- What it does: closes the underside of a servo against water to IP67 and takes heat from its circuit board.
- Datum: the servo's base face, at mid-body. The servo's outline must pass a 40.5 × 20.5 mm cut-out.
- The case above starts at 3.3 mm. It has an oval room with R8.55 mm ends about x ±10 mm. Round that room runs a rebate to R9.3 mm, 0.45 mm deep, for a 0.6 mm sealing ring. At the −x end a notch 6 mm wide, open below, cuts through the case's wall and holds the lead's rubber boot. The boot carries the rebate on across the notch, and outside the rebate it stands 0.15 mm proud of the case's lower face.
- Four M2 × 30 socket screws on 35 × 15 mm enter from below, with heads 3.8 mm across and 2 mm high. Their threads start at 28.3 mm and need 4 mm of engagement.
- The board's underside is at 4.2 mm. A soft heat pad, 13 × 13 × 3 mm, lies under it, centred at x −2.6 mm. Two screw heads, 3 mm across and 1.6 mm high, hang below the board at x −11.2, y ±5.9 mm.
- 10,000 a year.

Heat and sealing both ask for a flat, stiff metal plate. I mill it from 6061-T6: tray, lip and outline first, then the base.

The plate is 40 × 20 × 3.3 mm. An oval lip, R8.52 mm and 0.7 mm high, enters the case's room with 0.03 mm all round and carries the ring. The flat face outside the lip squeezes the ring from 0.6 to 0.45 mm. At the notch it also presses the boot by 0.15 mm.

Inside the lip I sink a tray to a 1.3 mm floor. That leaves 2.9 mm under the board, so the 3 mm pad is pressed. The tray's wall, at R7.75 mm, clears the board's screw heads by 0.2 mm.

The counterbores are 4.1 mm wide and 2.5 mm deep. The heads end 0.5 mm inside the base, 0.8 mm of metal remains under them, and the screws reach 4.2 mm into their threads. The holes lie outside the sealing ring, so they need no seals of their own. The lower edge has a 0.25 mm chamfer.

CAD program (CadQuery, mm):

```python
"""Bottom cover."""

import cadquery as cq

CASE_L, CASE_W, CASE_R = 40, 20, 1
LOWER_SEAM = 3.3
EDGE = 0.25
OUTPUT_X = -10
SCREW_PATTERN = (35, 15)
SCREW_HOLE_D, COUNTERBORE_D, COUNTERBORE_DEPTH = 2.2, 4.1, 2.5
LIP_R = 8.52
LIP_INNER_R = 7.75
LIP_H = 0.7
BREAK = 0.1
COVER_FLOOR = 1.3


def level(z):
    return cq.Workplane("XY", origin=(0, 0, z))


def oval(z, radius):
    """The outline of the lip and the tray: its ends are round about x = OUTPUT_X and x = -OUTPUT_X."""
    return level(z).slot2D(-2 * OUTPUT_X + 2 * radius, 2 * radius)


cover = (
    level(0)
    .rect(CASE_L, CASE_W)
    .extrude(LOWER_SEAM)
    .edges("|Z")
    .fillet(CASE_R)
    .faces("<Z")
    .edges()
    .chamfer(EDGE)
)

# lip and tray
lip = oval(LOWER_SEAM, LIP_R).extrude(LIP_H).faces(">Z").edges().chamfer(BREAK)
tray = oval(COVER_FLOOR, LIP_INNER_R).extrude(LOWER_SEAM + LIP_H - COVER_FLOOR)
cover = cover.union(lip).cut(tray)

result = (
    cover.faces("<Z")
    .workplane(origin=(0, 0, 0))
    .rarray(*SCREW_PATTERN, 2, 2)
    .cboreHole(SCREW_HOLE_D, COUNTERBORE_D, COUNTERBORE_DEPTH)
)
```
